A vertical slide has to stand on the front end of a horizontal one; this part joins them squarely.

Datum: z from the horizontal carriage's top, x backwards from the vertical slide's back face, y from the middle.

- Carriage, with x from its own front end: M3 threads at x 12 and 23, y ±15; 3 mm dowels at x 17.5, y ±15.
- Vertical slide, 57 mm wide: M3 threads at z 11 and 36, y ±14; dowels at z 21, y ±20. It reaches down to z -7, in front of the carriage's end.
- A connector box, 58 mm wide, is held against the back by M2.5 screws at z 5, y ±25.5. The slide covers their heads. Inside, the box is 44 mm wide, and its plugs begin at x 34.
- The slide's motor hangs behind it from z 60; leave 10 mm below for its lead.

Slide, head and payload put about 0.35 N·m on the joint, and a hard push 1.5 N·m. Any tilt shows at the pipette. 300 a year, indoors.

An L-shaped piece does it: an upright for the vertical slide and a sole on the carriage. It is milled from solid aluminium, because the two seats must be square and bent sheet would need machining anyway.

The upright is 58 mm wide, like the box, 45 mm high and 6.5 mm thick. The hard push bends the 43 mm sole most across its front pair of 6 mm counterbores, where it gives 1500 / ((43 - 2 × 6) × 6² / 6) = 8 MPa, so stiffness matters more than strength. The steady 0.35 N·m tilts the upright by only about 0.1 mrad, and that doesn't change in use.

The sole is 6 mm thick and ends at x = 28, clear of the plugs. At 43 mm wide it fits inside the box. Its screw heads sink 3.2 mm into counterbores.

Dowel holes are reamed to 3.03 mm, so the slides go back to the same place after service. The box's screws are countersunk from the front, under the vertical slide.

The upright stands 0.2 mm in front of the carriage's end, so that the vertical slide seats on the upright alone. If the two were flush, the slide would touch both, and a carriage end that stands only 0.05 mm proud would tilt it by 0.05 / 45, about 1 mrad. All holes in the sole therefore lie 0.2 mm further back from the upright's front than the carriage's holes do from its end, at x 12.2, 17.7 and 23.2.

CAD program (CadQuery, mm):

```python
"""Z bracket. Here z = 0 lies 23 mm below the horizontal carriage's top."""

import cadquery as cq

LEAD_IN = 0.3  # chamfer at the reamed holes
CLEAR = {2.5: 2.9, 3: 3.4}
DOWEL_SLIP = 3.03
SLIDE_H = 23
BRACKET_T, BRACKET_TOP, Z_BASE_LOW = 6.5, 68, 16
SOLE_L, SOLE_HALF, SOLE_T, SOLE_SINK = 28, 21.5, 6, 3.2
BRACKET_PROUD = 0.2  # the upright stands so far in front of the carriage's end, and alone seats the vertical slide
BRACKET_SCREWS = [(x + BRACKET_PROUD, y) for x in (12, 23) for y in (-15, 15)]
BRACKET_DOWELS = [(17.5 + BRACKET_PROUD, y) for y in (-15, 15)]
UPRIGHT_SCREWS = [(x, y) for x in (18, 43) for y in (-14, 14)]  # x counts upward from the vertical slide's lower end
UPRIGHT_DOWELS = [(28, -20), (28, 20)]
BOX_HALF = 29
BOX_SCREWS = [(-25.5, 28), (25.5, 28)]

upright = cq.Workplane("XY", origin=(0, 0, SLIDE_H)).box(
    BRACKET_T, 2 * BOX_HALF, BRACKET_TOP - SLIDE_H, centered=(False, True, False)
)
sole = cq.Workplane("XY", origin=(0, 0, SLIDE_H)).box(
    SOLE_L, 2 * SOLE_HALF, SOLE_T, centered=(False, True, False)
)

# Workplanes that the holes start from; local x is global z on the upright's back, and global y under the sole
back = cq.Workplane("ZY")
slide_back = cq.Workplane("ZY", origin=(0, 0, Z_BASE_LOW))
sole_top = cq.Workplane("XY", origin=(0, 0, SLIDE_H + SOLE_T))
underside = cq.Workplane("YX", origin=(0, 0, SLIDE_H))

result = (
    upright.union(sole)
    .copyWorkplane(slide_back)
    .pushPoints(UPRIGHT_SCREWS)
    .hole(CLEAR[3])
    .copyWorkplane(slide_back)
    .pushPoints(UPRIGHT_DOWELS)
    .cskHole(DOWEL_SLIP, DOWEL_SLIP + 2 * LEAD_IN, 90)
    .copyWorkplane(back)
    .pushPoints([(z, y) for y, z in BOX_SCREWS])
    .cskHole(CLEAR[2.5], 5.8, 90)
    .copyWorkplane(sole_top)
    .pushPoints(BRACKET_SCREWS)
    .cboreHole(CLEAR[3], 6, SOLE_SINK)
    .copyWorkplane(underside)
    .pushPoints([(y, x) for x, y in BRACKET_DOWELS])
    .cskHole(DOWEL_SLIP, DOWEL_SLIP + 2 * LEAD_IN, 90)
)
```
